- Backbone of an 18 kg benchtop spectrophotometer; 2,000 a year, indoors.
- Datum: body middle x, rear face y, bench z (mm).
- Rear panel bears at y 3.2, front bezel at y 531; underside z 19; side panels' inner faces at x ±232.5; nothing above z 165.
- Floor, M4: feet (±208,32/499); legs under 5 kg of optics (-180,440), (5,255), (-150,135); side panels (±222,70.5/265.5/460.5); 153 mm tall chamber walls (29.5/195.5,55/280/480); chamber floor (64.5/160.5,25/300/515). Drain, 10 mm, (110,302).
- Rear (x,z), M4: panel (-213/15.5/192,36), (-213/36.5,136.5), (192,141); board tray (-125/-22,38.5); slot cover (64.5,80.5), (102,117.5). Plugs: 13 mm round (-100.5,45.1); jack nose 3.8 mm (-87.5,47.1); 12 mm square (-77/-59.5,45.1); 9.5 mm round (-44.5,45.1). Fibre slot 55 x 20 (76.5,101).
- Front (x,z): bezel, 3.5 mm screws (-210/10/210,72/125); walls, M4 (29.5/195.5,140); doorway x 51.5 to 173.5 above z 34; switch with 19 mm nut (-198,36).

Everything fixes to a floor, a front or a rear, so one steel blank with two bends makes all three. Laser cutting places every hole in one set-up and needs no tool of its own. The sides stay open, because separate panels close them.

I take 2 mm DC01. Between feet 467 mm apart, 50 N in the middle would bend the bare floor about 1.6 mm; at 1 mm thickness it would be eight times that. The tall walls and side panels screwed along the floor then carry most of the load.

The sheet is 460 mm wide and rises to z 160. Where a screw must find a thread, the hole takes a clinch nut or standoff; elsewhere it is a 4.5 mm clearance hole for M4, or 4 mm for the bezel's screws. The doorway is open at the top, so a door can lift straight out. A notch 28 mm wide clears the switch and its nut through the front bend. Powder coat protects the steel. A brush breaks the cut edges of the outline and windows by 0.2 mm before coating, because hands reach through the doorway and powder runs thin on a sharp edge. The holes for clinch nuts and standoffs stay unbroken, because these grip by the metal at the hole's rim.

The part in build123d (millimetres):

```python
"""Chassis."""

from build123d import *

DEPTH = 567
HEIGHT = 196
TOP = 185
NOSE_R = 25
NOSE_Z = TOP - NOSE_R
SEAM = DEPTH - (HEIGHT - NOSE_Z)  # front face, where the bezel bears
SILL = 34
BUTTON_X = -198
BUTTON_Z = 36
BEZEL_BOSSES = [(x, z) for x in (-210, 10, 210) for z in (72, 125)]
SIDE_SCREW_X = 222
MID_Y = SEAM / 2
SIDE_YS = [MID_Y - 195, MID_Y, MID_Y + 195]
WELL_X = 112.5
DOORWAY = 61
THICK, THIN = 2, 1.2
EDGE_BREAK = 0.2  # on the cut edges of outline and windows
CHASSIS_HALF, CHASSIS_Z, CHASSIS_TOP = 230, 19, 160
FLOOR = CHASSIS_Z + THICK
DIMPLE_H = 2
REAR = THIN + DIMPLE_H  # outer face of the chassis' rear wall
REAR_SCREWS = [(-213, 36), (15.5, 36), (192, 36), (-213, 136.5), (36.5, 136.5), (192, 141)]
PORT_SCREWS = [(-125, 38.5), (-22, 38.5)]
SLOT = (76.5, 101, 55, 20)
SLOT_SCREWS = [(64.5, 80.5), (102, 117.5)]
FEET = [(x, y) for x in (-208, 208) for y in (32, SEAM - 32)]
WELL_SCREWS = [(u, y) for u in (-83, 83) for y in (55, 280, 480)]
WELL_TIES = [(u, 140) for u in (-83, 83)]  # the chamber's walls hold the front wall square, and it holds them apart
FLOOR_SCREWS = [(u, y) for u in (-48, 48) for y in (25, 300, SEAM - 16)]
DRAIN_U, DRAIN_Y, DRAIN_D = -2.5, 302, 10
CLEAR_M4 = 4.5
CLINCH_HOLE = 5.4
STANDOFF_M4_HOLE = 7.1
BOARD_T, BOARD_Z = 1.6, FLOOR + 16
BOARD_TOP = BOARD_Z + BOARD_T
PORT_Z = BOARD_TOP + 6.5
ACCESSORY_X, TRIGGER_X, USB_X, AUX_X, DC_X = -100.5, -87.5, -77, -59.5, -44.5
LEGS = [(-180, 440), (5, 255), (-150, 135)]
Z = Vector(0, 0, 1)
DOWN = (Align.CENTER, Align.CENTER, Align.MAX)


def wall_at(y):
    """A plane across the body at y: x to the right, y up, facing the rear."""
    return Plane.XZ.offset(-y)


def holes(points, d, plane=Plane.XY, depth=None):
    """Round holes about a plane: depth into it, or 12 to each side."""
    with Locations(plane), Locations(*points):
        Cylinder(d / 2, depth or 24, align=DOWN if depth else Align.CENTER, mode=Mode.SUBTRACT)


def windows(rectangles, plane):
    for x, y, w, h in rectangles:
        with Locations(plane * Pos(x, y)):
            Box(w, h, 12, mode=Mode.SUBTRACT)


def block(xs, ys, zs, mode=Mode.ADD):
    with Locations((min(xs), min(ys), min(zs))):
        Box(*(abs(b - a) for a, b in (xs, ys, zs)), align=Align.MIN, mode=mode)


def folded(points, t, plane, length, radius=None):
    """Sheet of thickness t, bent along a centre line in the plane and drawn length along its normal."""
    points = [Vector(p) for p in points]
    legs = [(b - a).normalized() for a, b in zip(points, points[1:])]
    sides = {s: [p + Z.cross(u + v) * (s * t / 2 / (1 + u.dot(v))) for p, u, v in zip(points, legs[:1] + legs, legs + legs[-1:])] for s in (1, -1)}
    with BuildSketch() as section:
        Polygon(*sides[-1], *sides[1][::-1], align=None)
        for s, side in sides.items():
            for corner, u, v in zip(side[1:], legs, legs[1:]):
                fillet(section.vertices().sort_by_distance(corner)[0], (radius or t) + (t if s * u.cross(v).Z < 0 else 0))
    return Solid.extrude(plane * section.face(), plane.z_dir * length)


def brushed(sheet, t):
    """Sheet of thickness t, with the cut edges of its outline and windows broken by a brush before coating; round holes stay as cut."""
    across = lambda edge: abs(edge.length - t) < 0.01
    cut = [face for face in sheet.faces() if any(map(across, face.edges()))]
    return chamfer([edge for face in cut for edge in face.edges() if not across(edge) and not edge.is_closed], EDGE_BREAK)


rear, front, low = REAR + THICK / 2, SEAM - THICK / 2, CHASSIS_Z + THICK / 2
floor, back = Plane.XY.offset(FLOOR), wall_at(rear)
with BuildPart() as chassis:
    add(folded([(rear, CHASSIS_TOP), (rear, low), (front, low), (front, CHASSIS_TOP)], THICK, Plane.YZ.offset(-CHASSIS_HALF), 2 * CHASSIS_HALF))
    block((WELL_X - DOORWAY, WELL_X + DOORWAY), (SEAM - 6, SEAM), (SILL, CHASSIS_TOP), Mode.SUBTRACT)
    fillet(chassis.edges().filter_by(Axis.Y).group_by(Axis.Z)[-1], 3)
    block((BUTTON_X - 14, BUTTON_X + 14), (SEAM - 8, SEAM), (0, BUTTON_Z + 14), Mode.SUBTRACT)
    holes(BEZEL_BOSSES, 4, wall_at(front))
    holes([(WELL_X + u, z) for u, z in WELL_TIES], CLINCH_HOLE, wall_at(front))
    holes(REAR_SCREWS, CLINCH_HOLE, back)
    holes(PORT_SCREWS + SLOT_SCREWS, CLEAR_M4, back)
    holes([(ACCESSORY_X, PORT_Z)], 14, back)  # passes the 13 mm body of a mini-DIN plug
    holes([(TRIGGER_X, PORT_Z + 2)], 4.5, back)
    windows([SLOT, (USB_X, PORT_Z, 13, 13), (AUX_X, PORT_Z, 13, 13), (DC_X, PORT_Z, 11, 13)], back)
    holes(FEET + [(WELL_X + u, y) for u, y in WELL_SCREWS], CLINCH_HOLE, floor)
    holes([(WELL_X + u, y) for u, y in FLOOR_SCREWS], STANDOFF_M4_HOLE, floor)
    holes(LEGS + [(s * SIDE_SCREW_X, y) for s in (-1, 1) for y in SIDE_YS], CLEAR_M4, floor)
    holes([(WELL_X + DRAIN_U, DRAIN_Y)], DRAIN_D + 2, floor)

result = brushed(chassis.part, THICK)
```
